Inside a monochromator, one of three glass filters, or none, must be brought into a light beam. The glasses are 8 mm in diameter and 2 mm thick. The beam runs parallel to a small stepper motor's 4 mm shaft, 24 mm from its axis, and is about 6 mm across where the filters stand. The motor makes 1.8° steps. Its shaft carries a bought hub of 17.5 mm diameter with two M3 threads, 6.35 mm either side of the centre. The housing is 62 mm high inside, with the shaft at mid-height, and its nearest side wall is 34 mm from the shaft. Stray reflections spoil the measurement. 1,000 a year.

Four positions on one shaft make a disc with four windows, 90° apart on a 24 mm radius. Three hold glass and one stays open. The disc is laser cut from 2 mm aluminium 6061, as thick as the glasses, so they sit flush. Black anodising keeps reflections down.

The windows are 8.3 mm, which leaves 0.15 mm all round for adhesive. An 8 mm glass clears the 6 mm beam by 1 mm a side. One motor step moves the window 0.75 mm, so an error of one step does no harm.

At 60 mm diameter the disc keeps a 1.85 mm rim outside the windows and 1 mm to the housing above and below. Two 3.4 mm holes take the hub's screws, and the 4.2 mm centre hole lets the shaft's end pass. With only 1 mm of room, the disc must run flat and centred.

The model, in CadQuery:

```python
"""Filter wheel."""

import cadquery as cq

CLEAR = {2: 2.4, 2.5: 2.9, 3: 3.4, 4: 4.5}
WHEEL_R = 24
WHEEL_D = 60
WHEEL_T = 2
ORDER_D = 8
HUB_HOLES = [(x, 0) for x in (-6.35, 6.35)]

WINDOWS = [(-WHEEL_R, 0), (0, -WHEEL_R), (WHEEL_R, 0), (0, WHEEL_R)]

result = (
    cq.Workplane("XY")
    .circle(WHEEL_D / 2)
    .extrude(WHEEL_T)
    .faces(">Z")
    .workplane(origin=(0, 0, WHEEL_T))
    .pushPoints(WINDOWS)
    .hole(ORDER_D + 0.3)
    .faces(">Z")
    .workplane(origin=(0, 0, WHEEL_T))
    .hole(4.2)
    .faces(">Z")
    .workplane(origin=(0, 0, WHEEL_T))
    .pushPoints(HUB_HOLES)
    .hole(CLEAR[3])
)
```
